A depth camera stands on a square post on top of a field robot. Your part joins that post to the top plate and lets us set its height or take it off quickly from the front.

The datum is the plate's top face, on the post's axis, with the front at −y. The plate is 2 mm thick and has 3.2 mm holes; those at x ±20, y ±10 are free for M3 screws with nuts below. Only 3 mm is free under the plate, above a computer, so the nuts are plain ones, 2.4 mm high. The post is 12 x 12 mm, plastic, and upright. Camera, head and post weigh 0.1 kg together, with the middle of the camera 61 mm up. Knocks reach 3.3 g, so count on 3.3 N there. When the camera tilts down, it comes to 40 mm above the plate at y −13, and to 31 mm at y −30.

It sees sun, dust and rain. One a year.

The knock gives 3.3 N × 61 mm = 0.2 N m at the plate, or about 10 N on screws 20 mm apart. Plastic is ample, and for a single socket with a foot I choose powder-printed PA12.

The foot is 52 x 32 x 6 mm, with the four screw heads sunk 2.5 mm. M3 x 8 screws then end 8 − 3.5 − 2 = 2.5 mm under the plate, 0.5 mm clear of the computer; longer ones would hit it. On it stands a socket of 27 x 21 mm, 33 mm high, which stays under the tilting camera. Its pocket is 12.4 mm square and 24 mm deep, twice the post's width, so the post can't rock much before the screw is tight. Without a drain, rain would stand up to 13 mm deep under a raised post, as high as the clamp screw, and frost could then split the wall. So a 3 mm hole leads out through one side wall. Its middle is 10 mm above the plate, so that it cuts 0.5 mm into the pocket's floor and leaves no sill.

One M3 screw from the front presses on the post at 24 mm height. It needs a metal thread, as it is loosened often, and the insert is 6 mm long. The socket's front wall is only 4.3 mm, so a rib 8 mm wide thickens it there by 2.5 mm and runs down to the foot.

CAD program (FreeCAD, mm):

```python
"""Camera foot. Origin: on the plate's top face, on the post's axis."""

import FreeCAD as App
import Part
from FreeCAD import Vector

M3_CLEAR = 3.4
M3_BORE = 6.5
INSERT_D = 4
INSERT_L = 6
FOOT = (52, 32, 6)
FOOT_SCREW = (20, 10)
SOCKET = (27, 21, 33)
CLAMP_Z = 24
POST_W = 12
POST_SINK = 24
DRAIN_D = 3
DRAIN_Z = 10
BOTH = (-1, 1)


def corners(x, y):
    return [(i * x, j * y) for j in BOTH for i in BOTH]


def block(x, y, z, low=0):
    """A box centred on the z axis, standing at a height."""
    return Part.makeBox(x, y, z, Vector(-x / 2, -y / 2, low))


def rounded_block(x, y, z, r):
    """A block with rounded upright edges."""
    b = block(x, y, z)
    upright = [e for e in b.Edges if abs(e.CenterOfMass.z - z / 2) < 0.01]
    return b.makeFillet(r, upright)


def rod(d, start, end):
    """A round boss or hole between two points."""
    way = Vector(*end) - Vector(*start)
    return Part.makeCylinder(d / 2, way.Length, Vector(*start), way)


def bores(d, spots, low, high):
    """Upright holes, or bosses, from one height to another."""
    return [rod(d, (x, y, low), (x, y, high)) for x, y in spots]


CLAMP_Y = -SOCKET[1] / 2 - 2.5

plate = rounded_block(*FOOT, 5)
socket = rounded_block(*SOCKET, 5)
top = [e for e in socket.Edges if e.CenterOfMass.z > SOCKET[2] - 0.01]
socket = socket.makeFillet(1, top)

# rib for the clamp screw
left, right = Vector(-4, 0, CLAMP_Z), Vector(4, 0, CLAMP_Z)
arch = Part.Arc(left, Vector(0, 0, CLAMP_Z + 4), right).toShape()
sides = Part.makePolygon([right, Vector(4, 0, 1), Vector(-4, 0, 1), left])
rib = Part.Face(Part.Wire([arch] + sides.Edges)).extrude(Vector(0, CLAMP_Y, 0))

foot = plate.fuse(socket).fuse(rib).removeSplitter()

cuts = [
    block(POST_W + 0.4, POST_W + 0.4, POST_SINK, SOCKET[2] - POST_SINK),
    rod(DRAIN_D, (0, 0, DRAIN_Z), (SOCKET[0] / 2, 0, DRAIN_Z)),  # rain runs out, from just below the pocket's floor
    rod(M3_CLEAR, (0, CLAMP_Y, CLAMP_Z), (0, 0, CLAMP_Z)),
    rod(INSERT_D, (0, CLAMP_Y, CLAMP_Z), (0, CLAMP_Y + INSERT_L, CLAMP_Z)),
]
cuts += bores(M3_CLEAR, corners(*FOOT_SCREW), 0, FOOT[2])
cuts += bores(M3_BORE, corners(*FOOT_SCREW), FOOT[2] - 2.5, FOOT[2])
for c in cuts:
    foot = foot.cut(c)

result = foot
Part.show(result)
```
